Customers bolt their fixtures to this part, the outer half of a linear slide's carriage. A fixed cover runs through it. Heights are from its foot plane; (along, across) from the middle.
- Below: a saddle, flat from 51 to 60 out. M4 screws come up at (±20 and ±38, ±56) and reach 9.5 in. Two 4 mm dowels stand 6 high at (-29, 56) and (29, -56).
- Cover: 100 wide with R5 corners, R170 crown, 24 high at the middle; beyond 32.5 to each side it is 1 lower. It must never be touched.
- Tool face 31 high: M5 threads at (0 and ±52.5, ±54), and 5 H7 dowel holes at (30, 54) and (-30, -54).
- Load at the tool face: 400 N down, 694 N along; in a collision 2.7 kN along.
- Overall width up to 125.
- 600 a year, in indoor assembly machines.

The cover leaves only a thin arch of room at the middle, while all holes lie near the sides. So the section has two strong legs and a light bridge. It is extruded in 6063-T6 and sawn to 120 mm; feet, pads and ends are then milled and the holes cut.

The tunnel follows the cover with a 1 mm gap. Each leg is 9 wide and stands directly under its pad, so payload goes straight down. The pads are 12.5 wide and 2 mm higher than the bridge. A flat fixture therefore never rests on the bridge, which is 3.2 mm at its thinnest.

A collision's 2.7 kN at 31 mm height tips the joint with 84 N m. Over the 76 mm between end screws that is 1.1 kN, shared by two M4. A tall fixture adds to it.

The M5 threads are 10 deep and end above the tunnel. Fine grooves and a shallow middle band run along the top.

The model, in CadQuery:

```python
"""Table. x runs along and y across, both from the middle; the foot plane is at z = 46."""

import math
import cadquery as cq

PITCH = {2: 0.4, 3: 0.5, 4: 0.7, 5: 0.8, 6: 1.0}
DRILL_POINT = 140
DOWEL_L = 12
DOWEL_SLIP = 4.02
DOWEL_LEAD_IN = 0.3
DOWEL_IN = DOWEL_L / 2
DOWEL_DEPTH = DOWEL_IN + 0.5
UP = 1
DOWN = -1
SIDES = (-1, 1)
BODY_W = 120
CARRIAGE_L = 120
COVER_W = 100
CROWN_R = 170
COVER_EDGE_R = 5
BAND_Y, BAND_RAMP, BAND_H = 32.5, 1.3, 1
CROWN_Z = 70
DECK_Z = 46
COVER_GAP = 1
PAD_Z, BRIDGE_Z = 77, 75
PAD_W, PAD_CHAMFER = 12.5, 1.2
GROOVE_Y, GROOVE_PITCH, GROOVE_W, GROOVE_COUNT = 33, 2.1, 1.4, 3
STRIP_W, STRIP_DEPTH = 36, 0.8
PAD_ROW, PAD_PITCH, PAD_DOWEL_X, PAD_DOWEL_D = 54, 52.5, 30, 5
PAD_THREAD, PAD_DOWEL_DEPTH = 10, 8  # six M5 and two 5 H7 for ISO 2338 pins
PAD_HOLES = [(k * PAD_PITCH, s * PAD_ROW, PAD_Z) for s in SIDES for k in (-1, 0, 1)]
PAD_DOWELS = [(s * PAD_DOWEL_X, s * PAD_ROW, PAD_Z) for s in SIDES]
LEG_ROW = 56
LEG_X = (20, 38)
LEG_DOWEL_X = 29
LEG_THREAD = 11
LEG_HOLES = [(k * x, s * LEG_ROW, DECK_Z) for s in SIDES for k in SIDES for x in LEG_X]
LEG_DOWELS = [(-s * LEG_DOWEL_X, s * LEG_ROW, DECK_Z) for s in SIDES]


def drilled_depth(size, thread):
    """How deep the core hole of a blind thread is at its full diameter."""
    return thread + 2 * PITCH[size]


def point_length(d):
    return d / 2 / math.tan(math.radians(DRILL_POINT / 2))


def holes(body, points, out, profile):
    """Round holes into the face that looks along out; the profile is given as (radius, depth)."""
    tool = (
        cq.Workplane("XZ")
        .polyline([(r, -out * depth) for r, depth in profile])
        .close()
        .revolve(360, (0, 0, 0), (0, 1, 0))
    )
    for point in points:
        body = body.cut(tool.translate(point))
    return body


def tapped_holes(body, points, out, size, thread):
    core, depth = size - PITCH[size], drilled_depth(size, thread)
    return holes(body, points, out, [
        (0, 0), (size / 2, 0), (size / 2, thread),
        (core / 2, thread), (core / 2, depth), (0, depth + point_length(core)),
    ])


def dowel_holes(body, points, out, d, depth=DOWEL_DEPTH):
    """Reamed, over a drilled hole that is 1 deeper."""
    drill = round(d - 0.2, 1)
    return holes(body, points, out, [
        (0, 0), (d / 2 + DOWEL_LEAD_IN, 0), (d / 2, DOWEL_LEAD_IN), (d / 2, depth),
        (drill / 2, depth), (drill / 2, depth + 1), (0, depth + 1 + point_length(drill)),
    ])


def both_sides(half):
    """A closed outline from its right half."""
    return [*half, *((-u, v) for u, v in reversed(half))]


def across():
    """The plane of the section, at the low end of the table."""
    return cq.Workplane("YZ", origin=(-CARRIAGE_L / 2, 0, 0))


def crown(inset, bottom):
    """The cover's outside from the height bottom up, moved in by inset."""
    centre, edge_r = CROWN_Z - CROWN_R, COVER_EDGE_R - inset
    band_r, side_r = CROWN_R - inset, CROWN_R - BAND_H - inset
    band_y, edge_y = BAND_Y - inset / 2, COVER_W / 2 - inset
    ramp_y = band_y + BAND_RAMP
    side_y = (ramp_y + edge_y) / 2

    def on(radius, y):
        return (y, centre + math.sqrt(radius**2 - y**2))

    return (
        across()
        .moveTo(-edge_y, bottom)
        .lineTo(*on(side_r, -edge_y))
        .threePointArc(on(side_r, -side_y), on(side_r, -ramp_y))
        .lineTo(*on(band_r, -band_y))
        .threePointArc(on(band_r, 0), on(band_r, band_y))
        .lineTo(*on(side_r, ramp_y))
        .threePointArc(on(side_r, side_y), on(side_r, edge_y))
        .lineTo(edge_y, bottom)
        .close()
        .extrude(CARRIAGE_L)
        .edges("|X").edges("<Y or >Y").edges(">Z")
        .fillet(edge_r)
    )


def table_body():
    out, pad, c = BODY_W / 2, BODY_W / 2 - PAD_W, PAD_CHAMFER
    window = crown(-COVER_GAP, DECK_Z - 1)
    half = [(out, DECK_Z), (out, PAD_Z - c), (out - c, PAD_Z), (pad + c, PAD_Z), (pad, PAD_Z - c), (pad, BRIDGE_Z),
            ((STRIP_W + STRIP_DEPTH) / 2, BRIDGE_Z), ((STRIP_W - STRIP_DEPTH) / 2, BRIDGE_Z - STRIP_DEPTH)]
    grooves = (
        across()
        .pushPoints([(s * GROOVE_Y + (k - (GROOVE_COUNT - 1) / 2) * GROOVE_PITCH, BRIDGE_Z)
                     for s in SIDES for k in range(GROOVE_COUNT)])
        .polygon(4, GROOVE_W)
        .extrude(CARRIAGE_L)
    )
    return across().polyline(both_sides(half)).close().extrude(CARRIAGE_L).cut(window).cut(grooves)


table = table_body()
table = tapped_holes(table, PAD_HOLES, UP, 5, PAD_THREAD)
table = dowel_holes(table, PAD_DOWELS, UP, PAD_DOWEL_D, PAD_DOWEL_DEPTH)
table = tapped_holes(table, LEG_HOLES, DOWN, 4, LEG_THREAD)
table = dowel_holes(table, LEG_DOWELS, DOWN, DOWEL_SLIP)

result = table
```
